Energy store of a 750 W mains power supply: it carries the output through a short mains gap.
- Bus: 400 V in normal running. The converter behind it draws 790 W and works down to 340 V.
- Hold-up: 10 ms, also when the part has lost a fifth of its capacitance.
- Board: two holes of 1.5 mm, 10 mm apart across the module.
- Room, from the midpoint between the holes: 17 mm to each side, 60 mm toward the module's front, and 32.3 mm above the board.
- Air at 35 °C or more flows past from the rear.
- 100,000 a year, from a catalogue.

Ten milliseconds at 790 W is 7.9 J. Between 400 and 340 V that needs 2 x 7.9 / (400² - 340²) = 356 µF, and 445 µF when new if a fifth may be lost. The next catalogue value is 470 µF, in an aluminium electrolytic rated 450 V, which leaves 50 V over the bus. New, it holds for 13 ms; aged, for 10.6. That is for a part of exactly 470 µF, and catalogue electrolytics come at ±20%. One at the low limit keeps 470 x 0.8 x 0.8 = 301 µF when aged and holds for only 8.5 ms, 1.5 short of the need. So the part is one of 560 µF, also rated 450 V: at its low limit and aged that keeps 358 µF and holds for 10.1 ms.

The can is 30 mm in diameter and 50 long. Upright it would break the 32.3 mm height limit, so it lies on the board, pointing to the front, with 2.3 mm left above it. The two 1.2 mm leads come out level at mid-height, 15 mm up, and turn down into the board. They can't carry a can of this weight through shocks, so it is also glued to the board. About 7 mm stays free ahead of the can's far end for its vent to open.

The model, in OpenSCAD:

```openscad
// Bulk capacitor.

$fn = 96;

d = 1.2;
places = [[-5, 0], [5, 0]];
LEAD_OUT = 3;
BULK_D = 30;
BULK_L = 50;
BULK_FILLET = 1;

module capacitor() {
    translate([0, -3, BULK_D / 2])
        rotate([90, 0, 0])
            rotate_extrude()
                hull() {
                    square([BULK_D / 2 - BULK_FILLET, BULK_L]);
                    for (y = [BULK_FILLET, BULK_L - BULK_FILLET])
                        translate([BULK_D / 2 - BULK_FILLET, y])
                            circle(r = BULK_FILLET);
                }
}

module tabs() {
    translate([0, -1.5, BULK_D / 2])
        for (p = places)
            translate(p)
                cube([d + 0.4, 5, d], center = true);
}

module leads() {
    translate([0, 0, -LEAD_OUT])
        for (p = places)
            translate(p)
                cylinder(d = d, h = BULK_D / 2 + LEAD_OUT);
}

union() {
    capacitor();
    tabs();
    leads();
}
```
